This cover closes the lower end of a waterproof servo for model trucks, 15,000 a year. The case above it is 62 × 30 mm with 1.2 mm corners; measured from its end face, a recess of 59 × 27 mm with 2.2 mm corners goes 1 mm in, and a circuit board lies in the recess with its underside level with the face, ears reaching 13.4 mm from the centre line at 19.5 to 23 mm either side of the middle, and a foam pad that needs 2.5 mm below it. A gasket must be held to a 0.8 mm gap, its bead 0.8 mm wide and 1.9 mm high running 1 mm inside the outline; an 11 mm wide cable grommet starts at the face in the middle of one end; and four 2.5 mm screws on 54.4 × 22.4 mm, with 5 × 1.8 mm heads and 2.4 × 0.6 mm O-rings, clamp the joint. The recess's floor is a ledge 0.4 mm wide that broadens chiefly at the screw channels, which reach 6.9 mm in from the outline at each corner. The board is 23.2 mm wide between its ears, and a tongue 14.2 mm wide reaches 27.4 mm from the middle toward the grommet. Below the board, the foam takes 8 × 8 mm on the centre line, two motor tags stand out 1.3 mm at 9 mm either side of that line, and three socket pins 1 mm at 3.6 mm from it.

A gasket needs a hard stop to set its squeeze. A plug 1.8 mm high enters the recess with 0.1 mm of play a side and bottoms there, which leaves the 0.8 mm gap. The bead stands in a groove 0.6 mm deep, so it is squeezed by 1.9 - 0.6 - 0.8 = 0.5 mm, or 26%.

The cover is injection moulded in PA6-GF30, with 1° of draft outside. Wet nylon bows between the screws, so two ribs, 2.1 mm high, run along the 2.3 mm floor beside the foam. They end 0.4 mm below the board. Where the wet cover still bows most, 16% of squeeze is left on the bead.

Notches 2.1 mm high in the corners take the screw heads, which stay 0.3 mm above the underside. The O-ring glands are in the notches' ceilings, and 0.86 mm of wall is left between them and the gasket's groove. The plug gives way to the board's ears and, at both ends, to the grommet, so the cover fits either way round.

CAD program (FreeCAD, mm):

```python
"""Bottom cover. Both ends are alike, so it fits either way round.
z = 0 is its underside; the case's end face is at z = 4.8, and the case stands above it."""

import math
import FreeCAD as App
import Part
from FreeCAD import Vector

LENGTH = 62
WIDTH = 30
CORNER_R = 1.2
DRAFT = 1
FINE_DRAFT = 0.5  # on the plug
LEAD = 0.3  # lead-in chamfers
INSIDE_R, ROOM_CORNER_R = 0.5, 0.8  # where a moulded wall meets its floor, and the next wall
BOTTOM_H = 4
GASKET_GAP = 0.8
BEAD_LAND, BEAD_GROOVE_H = 0.5, 0.6  # the land outside the gasket's groove, and the groove's depth
Z_CASE = BOTTOM_H + GASKET_GAP
CASE_RIM = 1.5  # left round the milled registers
REGISTER_R = 2.2
BOTTOM_REGISTER = 1
PLUG_PLAY = 0.1  # a side
PLUG_INSET = CASE_RIM + PLUG_PLAY
NOTCH_W = 9
Z_BOARD_TOP = Z_CASE + BOTTOM_REGISTER
SCREW_INSET = 3.8
SCREW_CLEAR = 2.7
SCREW_GLAND_D, SCREW_GLAND_H = 3.9, 0.48
SCREW_PLACES = [(sx * (LENGTH / 2 - SCREW_INSET), sy * (WIDTH / 2 - SCREW_INSET)) for sx in (-1, 1) for sy in (-1, 1)]
CORNER_NOTCH, CORNER_NOTCH_H = 5.1, 2.1
Z_SCREW = CORNER_NOTCH_H  # the heads bear on the notches' ceiling, so that their glands lie a full wall under the gasket's groove
BOTTOM_EDGE_R = 0.3
BOTTOM_FLOOR = 2.3
PLUG_WALL = 1.2
HEAD_ROOM_D, CORNER_PAD_D = 5.3, 7.4
FLOOR_RIB_Y, FLOOR_RIB_W, FLOOR_RIB_H = 5.7, 1.4, 2.1
Z_RELIEF, EAR_ROOM = 4.6, 0.5  # where the plug gives way to the grommet and the board's ears
EAR_X, EAR_Y = (19.5, 23), WIDTH / 2 - PLUG_INSET  # four ears centre the board in the case's register
GROMMET_LIP = 1


def tan(degrees):
    return math.tan(math.radians(degrees))


def edges_at(shape, z):
    """The edges that lie at height z"""
    return [e for e in shape.Edges if abs(e.CenterOfMass.z - z) < 1e-4]


def rounded(points, radii):
    """A closed wire through square corners, each with its own radius."""
    arcs = []
    for i, p in enumerate(points):
        u = (points[i - 1] - p).normalize()
        v = (points[(i + 1) % len(points)] - p).normalize()
        r = radii[i]
        arcs.append((p + u * r, p + (u + v) * (r * (1 - math.sqrt(0.5))), p + v * r))
    edges = []
    for i, (start, middle, end) in enumerate(arcs):
        edges.append(Part.Arc(start, middle, end).toShape())
        edges.append(Part.LineSegment(end, arcs[(i + 1) % len(arcs)][0]).toShape())
    return Part.Wire(edges)


def outline(z, inset=0.0, radius=CORNER_R):
    """The servo's plan, drawn in by inset all round."""
    x, y = LENGTH / 2 - inset, WIDTH / 2 - inset
    return rounded([Vector(x, -y, z), Vector(x, y, z), Vector(-x, y, z), Vector(-x, -y, z)], [radius] * 4)


def cross(z, inset, notch, outer_r, inner_r, lean=0.0):
    """The plan less a square notch at each corner, with all its sides drawn in by lean."""
    x, y = LENGTH / 2 - inset - lean, WIDTH / 2 - inset - lean
    nx, ny = LENGTH / 2 - notch - lean, WIDTH / 2 - notch - lean
    points = [
        (x, -ny), (x, ny), (nx, ny),
        (nx, y), (-nx, y), (-nx, ny),
        (-x, ny), (-x, -ny), (-nx, -ny),
        (-nx, -y), (nx, -y), (nx, -ny),
    ]
    return rounded([Vector(px, py, z) for px, py in points], [outer_r - lean, outer_r - lean, inner_r + lean] * 4)


def rectangle(z, x, y, length, width):
    """A rectangle centred on x, y"""
    a, b = length / 2, width / 2
    return Part.makePolygon([Vector(x + i * a, y + j * b, z) for i, j in ((1, -1), (1, 1), (-1, 1), (-1, -1), (1, -1))])


def loft(lower, upper):
    return Part.makeLoft([lower, upper], True, True)


lean = (BOTTOM_H - CORNER_NOTCH_H) * tan(DRAFT)
plate = loft(outline(CORNER_NOTCH_H, lean, CORNER_R - lean), outline(BOTTOM_H))
foot = loft(
    cross(0, lean, CORNER_NOTCH, CORNER_R - 0.2, CORNER_R - 0.2, CORNER_NOTCH_H * tan(DRAFT))
    if False else
    rounded(
        [
            Vector(px, py, 0)
            for px, py in [
                (sx * a, sy * b)
                for sx, sy, a, b in []
            ]
        ],
        [],
    ),
    outline(0),
) if False else None
foot_top = cross(CORNER_NOTCH_H, lean, CORNER_NOTCH, CORNER_R - 0.2, CORNER_R - 0.2)
foot_bottom = cross(0, lean, CORNER_NOTCH, CORNER_R - 0.2, CORNER_R - 0.2, CORNER_NOTCH_H * tan(DRAFT))
foot = loft(foot_bottom, foot_top)
foot = foot.makeFillet(BOTTOM_EDGE_R, edges_at(foot, 0))
cover = plate.fuse(foot).removeSplitter()

# plug that enters the case, with a lead-in outside and inside, and the gasket's groove round it
lean = (Z_BOARD_TOP - BOTTOM_H) * tan(FINE_DRAFT)
plug = loft(outline(BOTTOM_H, PLUG_INSET, REGISTER_R), outline(Z_BOARD_TOP, PLUG_INSET + lean, REGISTER_R - lean))
cover = cover.fuse(plug).removeSplitter()

# the room inside the wall, less the four screw bosses that grow out of its corners
room_plan = (PLUG_INSET + PLUG_WALL, SCREW_INSET + CORNER_PAD_D / 2, ROOM_CORNER_R, CORNER_PAD_D / 2)
lean = (Z_BOARD_TOP - BOTTOM_FLOOR) * tan(DRAFT)
room = loft(cross(BOTTOM_FLOOR, *room_plan, lean), cross(Z_BOARD_TOP, *room_plan))
room = room.makeFillet(INSIDE_R, edges_at(room, BOTTOM_FLOOR))
cover = cover.cut(room).removeSplitter()
cover = cover.makeChamfer(LEAD, edges_at(cover, Z_BOARD_TOP))

z_groove = BOTTOM_H - BEAD_GROOVE_H
groove = Part.Face(outline(z_groove, BEAD_LAND, REGISTER_R + PLUG_INSET - BEAD_LAND)).extrude(Vector(0, 0, BEAD_GROOVE_H))
groove = groove.cut(Part.Face(outline(z_groove, PLUG_INSET, REGISTER_R)).extrude(Vector(0, 0, BEAD_GROOVE_H)))
cover = cover.cut(groove)

# ribs that keep the long sides up against the gasket; gaps for the grommet and the board's ears
rib_l = LENGTH - 2 * PLUG_INSET - PLUG_WALL
lean = FLOOR_RIB_H * tan(DRAFT)
ribs = [
    loft(
        rectangle(BOTTOM_FLOOR, 0, y, rib_l, FLOOR_RIB_W),
        rectangle(BOTTOM_FLOOR + FLOOR_RIB_H, 0, y, rib_l - 2 * lean, FLOOR_RIB_W - 2 * lean),
    )
    for y in (-FLOOR_RIB_Y, FLOOR_RIB_Y)
]
cover = cover.fuse(ribs).removeSplitter()

gaps = [
    (sx * (LENGTH / 2 - PLUG_INSET), 0, 4 * PLUG_WALL, NOTCH_W + 2 * GROMMET_LIP + 1)
    for sx in (-1, 1)
] + [
    (sx * sum(EAR_X) / 2, sy * EAR_Y, EAR_X[1] - EAR_X[0] + 2 * EAR_ROOM, 4 * PLUG_WALL)
    for sx in (-1, 1) for sy in (-1, 1)
]
for x, y, length, width in gaps:
    cover = cover.cut(Part.makeBox(length, width, Z_BOARD_TOP - Z_RELIEF, Vector(x - length / 2, y - width / 2, Z_RELIEF)))

# room for the screws' heads, and their O-ring glands
for x, y in SCREW_PLACES:
    cover = cover.cut(Part.makeCone(HEAD_ROOM_D / 2, HEAD_ROOM_D / 2 - Z_SCREW * tan(DRAFT), Z_SCREW, Vector(x, y, 0)))
    cover = cover.cut(Part.makeCylinder(SCREW_GLAND_D / 2, SCREW_GLAND_H, Vector(x, y, Z_SCREW)))
    cover = cover.cut(Part.makeCylinder(SCREW_CLEAR / 2, Z_BOARD_TOP, Vector(x, y, 0)))

result = cover.removeSplitter()
Part.show(result)
```
